Between the two side walls of a welding positioner, 1,160 mm apart, a guard must close the front and keep spatter and dropped tools off the tilt drive. Positions are (forward, up) in mm from the tilt axis. It starts on a cross member whose top front edge is at (220, -860), and must cover the drive up to about -480. In front, work of 700 mm radius turns about a level line at the axis's height, from 205 forward. At full tilt the table's edge swings in to (-122, -622), and its underside, 131 mm from the axis, stands 60° to the floor. Behind, a drive support has its front face at -285, from -590 down to -710; its top plate reaches -246 at -590. Gear sectors sweep a radius of 444 mm about the axis. It carries no working load but should brace the walls. The yearly need is 60.

The guard has to pass under the turning work, dip back for the tilted table and still miss the drive support. One strip of 6 mm S235, 1,160 mm wide, does all three and braces the walls once it is welded in.

From the cross member it rises 70 mm, then runs back at 9°. Its front corner is at -790, 90 mm below the work. At the back it turns up at 60°, parallel to the tilted table, and ends at -480. There it is 508 mm from the axis, clear of the sectors.

The rear corner decides the forming. A sharp fold would lie at -299, inside the drive support. A 50 mm radius pulls the sheet forward and leaves about 10 mm behind it. The sloping part clears the support's top plate by 7 mm. The 50 mm bend is pressed in small steps on a press brake, as the top roll of a plate roll for this width is too thick to go inside it; the front edge is an ordinary fold with 8 mm inside radius.

CAD program (FreeCAD, mm):

```python
"""Apron."""

import math
import FreeCAD as App
import Part
from FreeCAD import Vector

AXIS_Z = 1030  # tilt axis above the floor
TILT_RANGE = 120
HEAVY = 20
LIGHT = 6
LIGHT_BEND = 8
LEG_H = 150
LEG_TOP = HEAVY + LEG_H
WALL_OUT = 600  # outer face
WALL_IN = WALL_OUT - HEAVY
WALL_EDGE = 95  # front edge from the tilt axis; it lies parallel to the fully tilted table
APRON_X, APRON_Z, APRON_SLOPE, NOTCH_R, LIP_Z = 220, 240, 9, 50, 550


def polar(r, angle):
    return r * math.cos(math.radians(angle)), r * math.sin(math.radians(angle))


def meet(p, p_angle, q, q_angle):
    """Where two lines cross, each given by a point and its direction."""
    (a, b), (c, d) = polar(1, p_angle), polar(1, q_angle)
    run = ((q[0] - p[0]) * d - (q[1] - p[1]) * c) / (a * d - b * c)
    return p[0] + run * a, p[1] + run * b


EDGE_POINT, EDGE_ANGLE = polar(WALL_EDGE, 90 - TILT_RANGE), 180 - TILT_RANGE
APRON_CORNER = (APRON_X, APRON_Z - AXIS_Z)
NOTCH = meet(APRON_CORNER, -APRON_SLOPE, EDGE_POINT, EDGE_ANGLE)
APRON_CORNERS = [(APRON_X, LEG_TOP - AXIS_Z), APRON_CORNER, NOTCH, meet((0, LIP_Z - AXIS_Z), 0, EDGE_POINT, EDGE_ANGLE)]


def turns_of(corners):
    """The angle by which a chain of corners turns at each inner one; left is positive."""
    ways = [math.degrees(math.atan2(b[1] - a[1], b[0] - a[0])) for a, b in zip(corners, corners[1:])]
    return ways, [(b - a + 180) % 360 - 180 for a, b in zip(ways, ways[1:])]


def rounded(corners, radii):
    """The edges along a chain of corners, with an arc at each inner one."""
    ways, turns = turns_of(corners)
    edges = []
    start = Vector(*corners[0], 0)
    for corner, way, turn, r in zip(corners[1:], ways, turns, radii):
        point = Vector(*corner, 0)
        half = math.radians(abs(turn) / 2)
        reach = r * math.tan(half)
        arc_start = point - Vector(*polar(reach, way), 0)
        arc_end = point + Vector(*polar(reach, way + turn), 0)
        inward = way + turn / 2 + math.copysign(90, turn)
        arc_mid = point + Vector(*polar(r / math.cos(half) - r, inward), 0)
        edges.append(Part.LineSegment(start, arc_start).toShape())
        edges.append(Part.Arc(arc_start, arc_mid, arc_end).toShape())
        start = arc_end
    edges.append(Part.LineSegment(start, Vector(*corners[-1], 0)).toShape())
    return edges


def strip_section(corners, radii, t):
    ways, turns = turns_of(corners)
    mitres = [(ways[0], 0), *zip(ways, turns), (ways[-1], 0)]
    back = [tuple(p + v for p, v in zip(corner, polar(t / math.cos(math.radians(turn / 2)), way + turn / 2 + 90))) for corner, (way, turn) in zip(corners, mitres)]
    face_radii = [r + t if turn > 0 else r for r, turn in zip(radii, turns)]
    back_radii = [r if turn > 0 else r + t for r, turn in zip(radii, turns)]
    ends = [Part.LineSegment(Vector(*corners[i], 0), Vector(*back[i], 0)).toShape() for i in (0, -1)]
    edges = rounded(corners, face_radii) + rounded(back, back_radii) + ends
    return Part.Face(Part.Wire(Part.sortEdges(edges)[0]))


section = strip_section(APRON_CORNERS, [LIGHT_BEND, NOTCH_R], LIGHT)
section.translate(Vector(0, 0, -WALL_IN))
apron = section.extrude(Vector(0, 0, 2 * WALL_IN))

result = apron
Part.show(result)
```
